A serving robot's driven wheel trails on a sprung arm. This part holds the arm's pivot under the robot's base plate. Take the plate's underside, straight above the pivot's middle, as datum.

- Pivot pin: 100 mm long, 9.525 mm thick, with an M6 thread in each end. Its axis runs across the robot, 25 mm below the datum, and the pin must not turn.
- Base plate: four M5 threads, 64 mm apart along the pivot and 32 mm across it. Two 6 mm dowels stand out 7 mm on the pivot's line, 32 mm to either side.
- When the wheel hangs, the arm's nose must strike this part 13 to 25 mm ahead of the pivot.
- Up to 170 N at either end of the pin.
- Nothing may reach lower than 45 mm below the plate. The floor is mopped.
- 400 a year.

The pin needs two supports 100 mm apart and a flat top to screw on. One strip of 3.42 mm S235, laser-cut and bent twice into a channel, gives both without a weld.

The legs are 100 mm apart inside, so the M6 screws clamp them on the pin's ends. They reach 37 mm down, and their lower corners are rounded by 8 mm. The channel is 56 mm wide, so its top extends 28 mm ahead of the pivot and still catches the nose at 25 mm.

Bending would throw pre-cut pivot holes out of line, so both 6.1 mm holes are drilled together afterwards. At 170 N each bears only 170/(6 x 3.42) = 8 MPa. The 6.2 mm dowel holes place the part, and the 5.5 mm screw holes leave room for that. Zinc plating protects it from mop water.

The model, in CadQuery:

```python
"""Clevis. The swing arm's fork, about x = 0; it is dowelled and screwed under the base plate.

Heights count from the floor and y from the wheel's axle, with the robot's front toward -y: the brief's datum lies at (0, -135, 70).
"""

import cadquery as cq

CLEAR = {3: 3.4, 4: 4.5, 5: 5.5, 6: 6.6}  # ISO 273 clearance holes
STRIP = 3.42
DOWEL_HOLE = 6.2
BASE_Z = 70
PIVOT_Y = -135
PIVOT_Z = 45
PIVOT_L = 100
PIVOT_HOLE = 6.1
CLEVIS_W, CLEVIS_LOW, CLEVIS_HOLES = 56, 33, (64, 32)

x = PIVOT_L / 2 + STRIP
height = BASE_Z - CLEVIS_LOW

inside = (
    cq.Workplane("XY", origin=(0, PIVOT_Y, CLEVIS_LOW))
    .box(PIVOT_L, CLEVIS_W, height - STRIP, centered=(True, True, False))
    .edges("|Y and >Z")
    .fillet(STRIP)
)
pivot = cq.Workplane("YZ", origin=(0, PIVOT_Y, PIVOT_Z)).circle(PIVOT_HOLE / 2).extrude(x, both=True)

clevis = (
    cq.Workplane("XY", origin=(0, PIVOT_Y, CLEVIS_LOW))
    .box(2 * x, CLEVIS_W, height, centered=(True, True, False))
    .edges("|Y and >Z")
    .fillet(2 * STRIP)
    .cut(inside)
    .edges("|X and <Z")
    .fillet(8)
    .faces(">Z")
    .workplane(origin=(0, PIVOT_Y, BASE_Z))
    .rarray(*CLEVIS_HOLES, 2, 2)
    .hole(CLEAR[5], STRIP)
    .faces(">Z")
    .workplane(origin=(0, PIVOT_Y, BASE_Z))
    .rarray(CLEVIS_HOLES[0], 1, 2, 1)
    .hole(DOWEL_HOLE, STRIP)
    .cut(pivot)
)

result = clevis
```
